The frame of a tracked robotic pool cleaner; 30,000 a year. Origin mid-robot, x across, y along travel, z up, pool floor at z = −6. Sizes in mm.

- Motor unit: stands at z = 65; screws (±142, ±24), 8 mm pegs at x = ±120; shafts leave sideways at y = 0, z = 135.
- Middle brush below it: axis y = 0, z = 24.75, radius 31; two halves, which meet on a 6 mm pin at x = 0 and are driven through the frame's sides by 16 mm journals.
- Each side, from x = 159 out: gear pivot at z = 64.5; roller bearings, 25 bore, at y = ±65.5, z = 121, centred on x = 175, 240 N each; wheel arms screwed at y = ±111, z = 25 and 45; foam blocks in pockets from y = ±50.5 to ±99.5, up to z = 54.5; a side wall screwed at y = ±113, z = 66; a side plate screwed into the roller posts.
- Two filters, 256 × 63 at the foot, centred on y = ±83.5, standing at z = 22, lifted out upward.
- Lid hinges and brush supports: screws at x = ±9.5 and ±129.5, y = ±131, near z = 75.
- 17 m³/h enters under the filters; the hull drains when lifted.
- Chlorinated or salt water.

So many axes must keep their places that one piece should hold them all. I mould it in ABS, with the tub on the core and a slide for each flank's posts.

The floor is 3 mm thick at z = 12. A tunnel 68 mm wide rises to z = 62 over the middle brush, which leaves about 3 mm beside the bristles. Its 3 mm roof is the motor unit's seat. Holes high in the tunnel's ends let air out.

Each filter has an inlet of 118 × 19 mm, which narrows to about 117 × 18. At 17 m³/h the water enters at 1.1 m/s. Beside it, windows that a rubber flap closes from below drain the hull. Chamfered guides catch the filter's ends.

The roller posts are tubes, 28.4 mm outside and 21.2 inside at the root. 240 N at 16 mm gives 3.8 N·m and about 2.5 MPa. All features repeat after half a turn, so the same neighbours fit left and right.

CAD program (CadQuery, mm):

```python
"""Chassis."""

from math import asin, atan2, copysign, cos, hypot, radians, sin, tan
import cadquery as cq

DRAFT = 1
DEEP = 0.6  # draft of deep cores
PILOT, CLEAR, BOSS = 3.3, 4.5, 8.5  # for 4.2 thread-forming screws
PRESS = 0.06  # interference of pressed mouldings, on the diameter
CHASSIS_X = 159
FLANGE_X = (186.5, 188.5)
ARM_X = 189.5
GUARD_X = 194.5
PULLEY_Z = 135
ROLLER_Y = 65.5
ROLLER_Z = 121
ROLLER_RACE_X = (169, 181)  # bearing 6005
MODULE = 3
PULLEY_TEETH = 19
GEAR_TEETH = 28
FINE_MODULE = 1.5
STAGE_TEETH = 40
PINION_TEETH = 13
GEAR_Z = PULLEY_Z - MODULE * (PULLEY_TEETH + GEAR_TEETH) / 2
MIDDLE_Z = GEAR_Z - FINE_MODULE * (STAGE_TEETH + PINION_TEETH) / 2
GEAR_POST_D = 14
BUSH_BORE = 16
VENT_D = 6
FLOOR_Z, FLOOR = 12, 3
TUB_Y = 122
FLANGE_Y, FLANGE_Z = 139, (74, 77)
RAIL_SCREWS, RAIL_SCREW_Y = (-129.5, -9.5, 9.5, 129.5), 131
PEG_Y = 116  # where a centre support pegs into the tub
CHANNEL_Y, CHANNEL_Z = 34, 62
VENT_Y, VENT_Z = 24, 58  # holes that let the air out at each end of the middle brush's tunnel
FOOT_X, FOOT_Y = 142, 24  # screws through the brush bearings into the motor box
DOWEL_X = 120
DOWEL_D = 8
SPRUE_D = 5  # moulding stub under the middle of the motor unit; the tunnel's roof has a hole for it
GUIDE_Y, GUIDE_Z, GUIDE_LEAD = (10.2, 13.6), 96, (6, 20)  # of a filter's guides; their lead-in, across and down
INLET_X, INLET_L, INLET_W = 50, 118, 19
DRAIN_X, DRAIN_D = -76, 66
ARM_SCREWS = ((111, 25), (111, 45))
WALL_SCREW = (113, 66)
POCKET_Y, POCKET_Z = (50.5, 99.5), 54.5
BOX_Z = (CHANNEL_Z + FLOOR, 168)
FILTER_Y, FILTER_X, FILTER_Z = 83.5, 128, (22, 208)
SIDE = cq.Location(cq.Plane.named("YZ"))  # sketches on it are (y, z), and it faces +x
FRONT = cq.Location(cq.Plane.named("XZ"))
HALF_TURN = cq.Location(cq.Vector(0, 0, 0), cq.Vector(0, 0, 1), 180)


def outline(corners, z=0.0, inset=0.0):
    """A closed wire at height z through corners (u, v) or (u, v, radius), moved inward by inset."""
    points = [cq.Vector(c[0], c[1], z) for c in corners]
    sense = copysign(1, sum(a.cross(b).z for a, b in zip(points, points[1:] + points[:1])))
    bends = []
    for k, corner in enumerate(corners):
        come = (points[k] - points[k - 1]).normalized()
        go = (points[(k + 1) % len(points)] - points[k]).normalized()
        turn = atan2(come.cross(go).z, come.dot(go))
        at = points[k] + cq.Vector(0, 0, sense).cross(come + go) * (inset / (1 + cos(turn)))
        r = max(corner[2] - inset * copysign(1, turn * sense), 0.2) if len(corner) > 2 and corner[2] else 0
        reach = r * tan(abs(turn) / 2)
        middle = at + (go - come).normalized() * (r / cos(turn / 2) - r) if r else None
        bends.append((at - come * reach, middle, at + go * reach))
    edges = []
    for (start, middle, end), after in zip(bends, bends[1:] + bends[:1]):
        if middle is not None:
            edges.append(cq.Edge.makeThreePointArc(start, middle, end))
        if (after[0] - end).Length > 1e-5:
            edges.append(cq.Edge.makeLine(end, after[0]))
    return cq.Wire.assembleEdges(edges)


def rect(u0, u1, v0, v1, r=0):
    return [(u0, v0, r), (u1, v0, r), (u1, v1, r), (u0, v1, r)]


def both(half):
    """Corners of one half, and their mirror image about u = 0."""
    return list(half) + [(-c[0], *c[1:]) for c in reversed(half) if c[0]]


def stack(corners, levels, at=cq.Location()):
    """A ruled loft of one outline through levels (z, inset)."""
    return cq.Solid.makeLoft([outline(corners, z, inset) for z, inset in levels], True).moved(at)


def taper(height, draft=DRAFT):
    return abs(height) * tan(radians(draft))


def block(corners, z0, z1, draft=DRAFT, inset=0.0, at=cq.Location()):
    """An outline at z0, drawn to z1 with draft; a negative draft widens it."""
    if not draft:
        face = cq.Face.makeFromWires(outline(corners, z0, inset))
        return cq.Solid.extrudeLinear(face, cq.Vector(0, 0, z1 - z0)).moved(at)
    return stack(corners, [(z0, inset), (z1, inset + taper(z1 - z0, draft))], at)


def post(d, z0, z1, u=0.0, v=0.0, draft=DRAFT):
    """A round boss or core pin, d across at z0."""
    base, height = cq.Plane((u, v, z0), (1, 0, 0), (0, 0, copysign(1, z1 - z0))), abs(z1 - z0)
    if draft:
        pin = cq.Solid.makeCone(d / 2, d / 2 - taper(height, draft), height)
    else:
        pin = cq.Solid.makeCylinder(d / 2, height)
    return pin.moved(cq.Location(base))


def turned(corners, u=0.0, v=0.0):
    """A section of (radius, z) corners, revolved."""
    return cq.Workplane("XZ").polyline(corners).close().revolve(360, (0, 0, 0), (0, 1, 0)).translate((u, v, 0)).val()


def across(corners, y0, y1, draft=0, inset=0.0):
    """An outline in (x, z), drawn from y0 to y1."""
    return block(corners, -y0, -y1, draft, inset, FRONT)


def along(corners, x0, x1, draft=0, inset=0.0):
    """An outline in (y, z), drawn from x0 to x1."""
    return block(corners, x0, x1, draft, inset, SIDE)


def paired(*shapes):
    """These features, and the same turned half round."""
    return cq.Workplane().newObject([*shapes, *(shape.moved(HALF_TURN) for shape in shapes)])


def polar(r, angle):
    return r * cos(radians(angle)), r * sin(radians(angle))


def inlet(inset=0.0):
    """The front inlet slot in plan."""
    return rect(INLET_X - INLET_L / 2 + inset, INLET_X + INLET_L / 2 - inset, -FILTER_Y - INLET_W / 2 + inset, -FILTER_Y + INLET_W / 2 - inset, 3 - inset)


def chassis_side():
    """What stands out from one side of the chassis, and its hollows, as sketched on SIDE."""
    root, solids, hollows = CHASSIS_X - 0.5, [], []
    solids.append(post(GEAR_POST_D + 0.2, root, ARM_X, 0, GEAR_Z, 0.5))
    hollows.append(post(GEAR_POST_D - 4.6, ARM_X, CHASSIS_X, 0, GEAR_Z, DEEP))
    for side in (1, -1):
        y0, y1 = POCKET_Y
        solids.append(block(rect(side * 9, side * (TUB_Y - 4), FLOOR_Z, FLOOR_Z + FLOOR), root, FLANGE_X[1], DEEP))  # ledge that backs the track
        pocket = block(rect(side * (y0 - 2.8), side * (y1 + 3), FLOOR_Z + 1, POCKET_Z + 2.8), root, 178, DEEP)
        pocket = pocket.cut(block(rect(side * y0, side * (y1 + 4), FLOOR_Z, POCKET_Z), CHASSIS_X, 179, -DEEP))
        outrigger = block(rect(side * y1, side * (TUB_Y - 0.2), FLOOR_Z + 0.5, POCKET_Z + 2.9, 3), root, ARM_X, DEEP)
        outrigger = outrigger.cut(block(rect(side * (y1 + 2.6), side * (TUB_Y - 2.8), FLOOR_Z + 3.4, POCKET_Z + 0.2, 1.5), ARM_X, CHASSIS_X, DEEP))
        solids += [pocket, outrigger, *(post(BOSS + 0.3, root, ARM_X, side * y, z, DEEP) for y, z in ARM_SCREWS)]
        solids += [block(rect(side * (y1 + 1), side * (TUB_Y - 1.5), z - 1.2, z + 1.2), root, ARM_X - 0.5, DEEP) for _, z in ARM_SCREWS]  # ribs that tie the bosses
        hollows += [post(PILOT, ARM_X, CHASSIS_X + 2, side * y, z, DEEP) for y, z in ARM_SCREWS]
        y, z = side * WALL_SCREW[0], WALL_SCREW[1]
        solids.append(post(BOSS, root, 169, y, z))
        hollows.append(post(PILOT, 169, CHASSIS_X - 1.5, y, z, DEEP))
        x0, x1 = ROLLER_RACE_X  # roller post: a shoulder, the race's seat, and the boss for the side plate's screw
        solids.append(turned([(10.6, root), (14.2, root), (14, x0), (12.5 + PRESS / 2, x0), (12.5 + PRESS / 2, x0 + 3), (12.44, x1), (12.2, x1 + 0.5), (12.1, x1 + 3), (10.9, x1 + 3)], side * ROLLER_Y, ROLLER_Z))
        solids.append(post(BOSS + 0.4, root, GUARD_X - 2.2, side * ROLLER_Y, ROLLER_Z, DEEP))
        hollows.append(post(PILOT, GUARD_X - 2, CHASSIS_X + 3, side * ROLLER_Y, ROLLER_Z, DEEP))
        hollows.append(post(VENT_D, CHASSIS_X + 0.1, 155, side * VENT_Y, VENT_Z))
    hollows.append(post(BUSH_BORE + 1, CHASSIS_X + 0.1, 153, 0, MIDDLE_Z, 0))
    return [s.moved(SIDE) for s in solids], [s.moved(SIDE) for s in hollows]


def drain_windows():
    ring = post(54, FLOOR_Z, FLOOR_Z + 8, draft=0).cut(post(16, FLOOR_Z, FLOOR_Z + 8, draft=0))
    webs = [block([(0, 0), polar(60, 60 * k), polar(60, 60 * k + 60)], FLOOR_Z, FLOOR_Z + 8, 0, 1.5) for k in range(6)]
    return [ring.intersect(web).moved(cq.Location(cq.Vector(DRAIN_X, -FILTER_Y, 0))) for web in webs]


FLAP_Z = FLOOR_Z + 2.2  # the seat of a drain flap
COLLAR_Z = 34


def filter_guide(side, way):
    """One of the two plates between which a filter's key slides. Its top is chamfered both ways."""
    (near, far), (lead, run), low = GUIDE_Y, GUIDE_LEAD, FLOOR_Z + FLOOR - 1
    x, lean = FILTER_X + 0.6, taper(GUIDE_Z - low, DEEP)
    plate = block(rect(side * x, side * 157, way * near, way * far), low, GUIDE_Z, DEEP)
    slope = across([(side * x, GUIDE_Z - run - 3), (side * (x + lean + lead), GUIDE_Z + 0.1), (side * x, GUIDE_Z + 0.1)], -far, far)
    bevel = along([(way * near, GUIDE_Z - 12), (way * (near + lean + 1), GUIDE_Z + 0.1), (way * near, GUIDE_Z + 0.1)], side * x, side * 158)
    return plate.cut(slope, bevel).moved(cq.Location(cq.Vector(0, FILTER_Y, 0)))


deck, (under, top) = FLOOR_Z + FLOOR, FLANGE_Z
edge = TUB_Y + taper(top - FLOOR_Z, DEEP)
flank = both([(TUB_Y, FLOOR_Z, 4), (edge, top), (121, 104, 20), (84, 153, 20), (40, 157)])
solids, hollows = chassis_side()

# a round seat whose flanks open a little towards the top
way = atan2(170 - PULLEY_Z, 17.5) + asin(16.5 / hypot(17.5, 170 - PULLEY_Z))
seat_y, seat_z = 17.5 * sin(way), PULLEY_Z - 17.5 * cos(way)
mouth_y, mouth_z = 17.5 + sin(way), 170 - cos(way)
shaft_slot = (
    cq.Workplane("YZ")
    .moveTo(seat_y, seat_z)
    .lineTo(mouth_y, mouth_z)
    .lineTo(-mouth_y, mouth_z)
    .lineTo(-seat_y, seat_z)
    .threePointArc((0, PULLEY_Z - 17.5), (seat_y, seat_z))
    .close()
    .extrude(170, both=True)
)

chassis = (
    cq.Workplane(obj=along(flank, -CHASSIS_X, CHASSIS_X))
    .union(block(rect(-149, 149, -FLANGE_Y, FLANGE_Y, 2), under, top, 0))
    .cut(block(rect(-155.2, 155.2, -TUB_Y + FLOOR, TUB_Y - FLOOR, 2), deck, 160, -DEEP))
    .cut(block(rect(-155.7, 155.7, -130, 130), top, 160, -DEEP))
    .cut(along(both([(edge - FLOOR - 0.5, top - 5), (edge - 0.8, top), (edge - 0.8, top + 1)]), -149, 149))  # leads a filter over the rim
    .cut(shaft_slot)  # lets the drive shafts down
    .union(block(rect(-157, 157, -CHANNEL_Y - FLOOR, CHANNEL_Y + FLOOR), deck - 1, BOX_Z[0]))  # tunnel of the middle brush
    .cut(paired(block(rect(1.3, 156, -CHANNEL_Y, CHANNEL_Y, 2), FLOOR_Z, CHANNEL_Z, DEEP)))
    .cut(along(both([(CHANNEL_Y, FLOOR_Z - 1), (CHANNEL_Y - 0.5, MIDDLE_Z - 8), (4.2, MIDDLE_Z - 8), (3.08, MIDDLE_Z + 3.05, 3)]), -3, 3))  # the rib's fork for the centre pin
)
for side in (1, -1):  # guides and rests of the filter
    chassis = chassis.union(paired(filter_guide(side, 1), filter_guide(side, -1)))
    chassis = chassis.union(paired(block(rect(side * 121 - 1.2, side * 121 + 1.2, FILTER_Y - 28, FILTER_Y + 28), deck - 1, FILTER_Z[0])))

rail_holes = (
    cq.Workplane(origin=(0, 0, under))
    .pushPoints([(x, y) for x in RAIL_SCREWS for y in (-RAIL_SCREW_Y, RAIL_SCREW_Y)])
    .circle(CLEAR / 2)
    .extrude(top - under)
)
foot_holes = (
    cq.Workplane(origin=(0, 0, CHANNEL_Z))
    .rect(2 * FOOT_X, 2 * FOOT_Y, forConstruction=True)
    .vertices()
    .circle(CLEAR / 2)
    .extrude(FLOOR)
)
peg_holes = cq.Workplane(origin=(0, 0, FLOOR_Z)).pushPoints([(0, -PEG_Y), (0, PEG_Y)]).rect(4.2, 4.4).extrude(FLOOR)

chassis = (
    chassis
    .union(paired(stack(inlet(-3), [(deck - 1, 0), (COLLAR_Z - 4, 0.3), (COLLAR_Z, 1.9)]), post(DRAIN_D + 8, deck - 1, FLAP_Z + FLOOR, DRAIN_X, -FILTER_Y)))
    .cut(paired(stack(inlet(), [(FLOOR_Z, -1.8), (FLOOR_Z + 2, 0), (COLLAR_Z, 0.4)])))
    .cut(paired(post(DRAIN_D + 2, FLOOR_Z, FLAP_Z, DRAIN_X, -FILTER_Y), post(6, FLOOR_Z, 20, DRAIN_X, -FILTER_Y, 0), *drain_windows()))
    .union(paired(*solids))
    .cut(paired(*hollows))
    .cut(rail_holes)
    .cut(foot_holes)
    .cut(post(SPRUE_D + 2, CHANNEL_Z, BOX_Z[0], draft=-DRAFT))
    .cut(paired(block(rect(DOWEL_X - 4.8, DOWEL_X + 4.8, -DOWEL_D / 2 - 0.05, DOWEL_D / 2 + 0.05, DOWEL_D / 2), CHANNEL_Z, BOX_Z[0], 0)))
    .cut(peg_holes)
)

result = chassis
```
